- Needed: 20 a year, to hold a 0.4 kg lithium pack down and in place in a small robot that is lifted, driven and carried by car.
- Datum: the chassis's top face, under the pack's centre.
- The pack is 46 mm along x, 140 along y and 26 high. It rests on foam, with its underside at 4 mm once pressed down.
- Foam cushions, 3 mm thick, go between pack and clamp on all four sides, squeezed to 2 mm.
- M3 nuts in the chassis at x ±38, y ±14.
- Plugs leave one long side at y = 45 and −45; the larger is 15.6 mm wide.
- Neighbours: channels at x ±47.5, circuit boards from y ±78, a floor 40 mm up.
- Load: 20 N in any direction, a shock of 5 g.
- The pack must come out with one screwdriver.

Twenty newtons is little; the room and the plugs decide the shape. It is a cross of 1.5 mm aluminium, laser-cut in one piece and bent into a hat.

The top's inside is 30 mm above the chassis, so it presses the pack onto its foam. Two legs, 44 mm wide, go down the long sides. They end at y = ±22, well clear of the larger plug, which begins at 37. Their feet reach out to x = ±43.5, 4 mm short of the channels, and take four screws from above.

A 30 mm wide strip runs lengthwise over the pack and turns down 14 mm at each end, so the pack can't slide along y. It is 147 mm long outside, 4.5 mm short of the boards.

Legs and tabs stand 2 mm off the pack, which squeezes the cushions by a third. The edges are tumbled, because a burr could cut the pack's sleeve.

The model, in CadQuery:

```python
"""Battery clamp. A hat over the battery, with a tab down each end."""

import cadquery as cq

SHEET = 1.5
BEND_R = 2
BATTERY_W, BATTERY_L, BATTERY_H = 46, 140, 26
PAD_T, PAD_SQUEEZE = 6, 2  # squeezed by a third, and by half under a pack that is 1 thicker
CLAMP_W, CLAMP_FOOT, CLAMP_TAB_W, CLAMP_TAB_H, CLAMP_GAP = 44, 17, 30, 14, 2
CLAMP_SCREWS = [(s * 38, t * 14) for s in (-1, 1) for t in (-1, 1)]
M3_CLEAR = 3.4

CLAMP_H = PAD_T - PAD_SQUEEZE + BATTERY_H + SHEET
CLAMP_X, CLAMP_Y = BATTERY_W / 2 + CLAMP_GAP + SHEET, BATTERY_L / 2 + CLAMP_GAP + SHEET  # outside its legs and tabs

middle = SHEET / 2
top = CLAMP_H - middle
foot = CLAMP_X + CLAMP_FOOT

hat = (
    cq.Workplane("XZ")
    .polyline([
        (-foot, SHEET), (-CLAMP_X, SHEET), (-CLAMP_X, CLAMP_H),
        (CLAMP_X, CLAMP_H), (CLAMP_X, SHEET), (foot, SHEET),
        (foot, 0), (CLAMP_X - SHEET, 0), (CLAMP_X - SHEET, CLAMP_H - SHEET),
        (SHEET - CLAMP_X, CLAMP_H - SHEET), (SHEET - CLAMP_X, 0), (-foot, 0),
    ])
    .close()
    .extrude(CLAMP_W / 2, both=True)
    # the inside of each bend, then the outside
    .edges("|Y")
    .filter(lambda e: abs(e.Center().x) < CLAMP_X + middle and middle < e.Center().z < top)
    .fillet(BEND_R)
    .edges("|Y")
    .filter(lambda e: abs(e.Center().x) < CLAMP_X + middle and not middle < e.Center().z < top)
    .fillet(BEND_R + SHEET)
)

ends = (
    cq.Workplane("YZ")
    .polyline([
        (-CLAMP_Y, CLAMP_H - CLAMP_TAB_H), (-CLAMP_Y, CLAMP_H),
        (CLAMP_Y, CLAMP_H), (CLAMP_Y, CLAMP_H - CLAMP_TAB_H),
        (CLAMP_Y - SHEET, CLAMP_H - CLAMP_TAB_H), (CLAMP_Y - SHEET, CLAMP_H - SHEET),
        (SHEET - CLAMP_Y, CLAMP_H - SHEET), (SHEET - CLAMP_Y, CLAMP_H - CLAMP_TAB_H),
    ])
    .close()
    .extrude(CLAMP_TAB_W / 2, both=True)
    .edges("|X and >>Z[-2]").fillet(BEND_R)
    .edges("|X and >Z").fillet(BEND_R + SHEET)
)

screws = cq.Workplane("XY").pushPoints(CLAMP_SCREWS).circle(M3_CLEAR / 2).extrude(SHEET)

result = hat.union(ends).cut(screws)
```
